- Right-hand wall and feet of a writing bureau. Datum: front bottom corner of its inner face; y runs back, z up.
- Rails and drawer runners, 22 thick, have their tops at z 541, 380 and 194; the writing bed, 20 thick, at 673. All arrive from behind. Their tongues, 7.7 long and undercut below at 76 degrees, start at y 16 or later.
- A pigeonhole shelf, 8 thick, has its top at 738. Its 6.7 tongue starts at y 206.
- The bureau top lies from z 906 to 926 and laps over this part above 919.
- The shut desk flap rests on a front slope from (0, 687.5) to (184, 919).
- A 4 mm back panel ends flush at y 390, from z 172 up.
- Outer face at most 20 from the inner one.
- Carries up to 620 N, mostly near the front.
- Heated rooms, dry to damp. 100 a year.

The part is a wide board that must take many joints and show none of them. It is oak, glued up from strips, planed to 16 and routed.

The sockets for rails, runners and bed are 8 deep, which leaves 8 of wood outside. They run out at the back, so the boards can be driven in, and stop 7 behind the front edge. The shoulders of the boards cover that end. The undercut along each socket's lower lip keeps the side from spreading.

Six dovetail sockets at the top are 10 deep and leave 6 outside, so the joint doesn't show from the side. A rebate 12 wide and 4 deep takes the back panel, with six screw pilots.

The bottom edge is cut to an arch, about 79 high at its cusp, which leaves two feet 58 long. Even on the front foot alone, 620 N is 620 / (58 x 16) = 0.7 MPa.

The part in CadQuery (millimetres):

```python
"""Right side."""

import cadquery as cq
from math import cos, radians, sin, tan

FIT = 0.2  # play in glued joints
CORNER = 3.5
HOUSING = 7
NOTCH = 16
HOUSING_Y = NOTCH - 2 * CORNER - 0.5
TAIL, TAIL_TIP, TAIL_ANGLE, TAIL_R = 10, 12, 76, 2  # machine dovetails
TAIL_BACK = 6.5  # the centre of a tail's round back lies so far above the underside of the bureau top
FLARE = 1 / tan(radians(TAIL_ANGLE))
TAIL_NECK = TAIL_TIP - 2 * TAIL * FLARE
DOVE, DOVE_TONGUE, DOVE_Y = 8, 7.7, 13  # stopped dovetail housings: rails, runners and bed are driven in from behind
DOVE_HOOK = DOVE_TONGUE * FLARE
PLY = 4
BACK_SCREW = (3, 20)
DEPTH = 390
SIDE = 16
BACK_Y = DEPTH - PLY
SIDE_Z, BED_Z, TOP_Z, BOARD = 919, 673, 926, 20
FOOT, ARCH_R, ARCH_Z, ARCH_FLAT, CUSP_Z, CUSP_R = 58, 35, 49, 110, 80, 132
RAIL_ZS = (541, 380, 194)
RAIL = 22
HOUSED = [*((z, RAIL) for z in RAIL_ZS), (BED_Z, BOARD)]
TOP_TAILS = range(212, 375, 32)
BACK_Z, BACK_LAP = RAIL_ZS[2] - RAIL, 12
SIDE_SCREW_ZS = (220, 330, 460, 600, 760, 880)
SLOPE = 51.5
SIN, COS = sin(radians(SLOPE)), cos(radians(SLOPE))
LIP_Z = 9
TOP_Y = ((SIDE_Z - BED_Z) * COS - LIP_Z) / SIN
PIGEON_Y = 190
PIGEON_Z = 738
PIGEON = 8


def recess(y0, y1, z0, z1, depth):
    """A routed recess, sunk into the inner face."""
    return (
        cq.Workplane("YZ")
        .center((y0 + y1) / 2, (z0 + z1) / 2)
        .rect(y1 - y0, z1 - z0)
        .extrude(depth)
        .edges("|X")
        .fillet(CORNER)
    )


def tail(flat):
    """A dovetail that stands on y = 0 with rounded roots: straight from z = 0 to flat, and half round below, as its cutter leaves the socket."""
    neck, root = TAIL_NECK / 2, TAIL_BACK - FIT
    half = (
        cq.Sketch()
        .polygon([(0, -1), (root, -1), (root, 0), (neck, 0), (neck + TAIL * FLARE, TAIL), (0, TAIL), (0, -1)])
        .vertices(cq.selectors.NearestToPointSelector((neck, 0, 0)))
        .fillet(TAIL_R)
    )
    back = cq.Workplane("XY").placeSketch(half).revolve(180, (0, 0), (0, 1))
    return cq.Workplane("XY").placeSketch(half).extrude(flat).mirror("YZ", union=True).union(back)


def undercut():
    """What the dovetail cutter takes from a housing. It runs in along -y to the origin, with the housing's lower lip on z = 0."""
    tip = TAIL_TIP / 2
    r = tip - DOVE * FLARE
    end = (
        cq.Workplane("XZ")
        .polyline([(0, 0), (DOVE, 0), (DOVE, tip), (0, r)])
        .close()
        .revolve(360, (0, 0), (1, 0))
    )
    return (
        cq.Workplane("XZ")
        .polyline([(0, -r), (DOVE, -tip), (DOVE, tip), (0, r)])
        .close()
        .extrude(-DEPTH)
        .union(end)
        .translate((0, 0, r))
    )


side = (
    cq.Workplane("YZ")
    .moveTo(0, 0)
    .lineTo(FOOT, 0)
    .lineTo(FOOT, ARCH_Z - ARCH_R)
    .radiusArc((FOOT + ARCH_R, ARCH_Z), ARCH_R)
    .lineTo(ARCH_FLAT, ARCH_Z)
    .radiusArc((DEPTH / 2, CUSP_Z), -CUSP_R)
    .radiusArc((DEPTH - ARCH_FLAT, ARCH_Z), -CUSP_R)
    .lineTo(DEPTH - FOOT - ARCH_R, ARCH_Z)
    .radiusArc((DEPTH - FOOT, ARCH_Z - ARCH_R), ARCH_R)
    .lineTo(DEPTH - FOOT, 0)
    .lineTo(DEPTH, 0)
    .lineTo(DEPTH, SIDE_Z)
    .lineTo(TOP_Y, SIDE_Z)
    .lineTo(0, BED_Z + LIP_Z / COS)
    .close()
    .extrude(SIDE)
    .edges(cq.selectors.NearestToPointSelector((SIDE / 2, DEPTH / 2, CUSP_Z)))
    .fillet(CORNER)
)

for top, thick in HOUSED:
    lip = top - thick + DOVE_HOOK
    side = side.cut(recess(HOUSING_Y, DEPTH + 10, lip, top + FIT, DOVE))
    side = side.cut(undercut().translate((0, DOVE_Y, lip)))

side = side.cut(recess(PIGEON_Y + HOUSING_Y, DEPTH + 10, PIGEON_Z - PIGEON, PIGEON_Z + FIT, HOUSING))
side = side.cut(recess(BACK_Y, DEPTH + 10, BACK_Z - 2 * CORNER, TOP_Z, BACK_LAP))

socket = tail(BOARD).rotate((0, 0, 0), (0, 0, 1), -90)
for y in TOP_TAILS:
    side = side.cut(socket.translate((0, y, TOP_Z - BOARD + TAIL_BACK)))

screw_d, screw_length = BACK_SCREW
pilots = (
    cq.Workplane("XZ", origin=(0, DEPTH, 0))
    .pushPoints([(BACK_LAP / 2, z) for z in SIDE_SCREW_ZS])
    .circle(round(0.7 * screw_d, 1) / 2)
    .extrude(screw_length + 0.6)
)
side = side.cut(pilots)

result = side
```
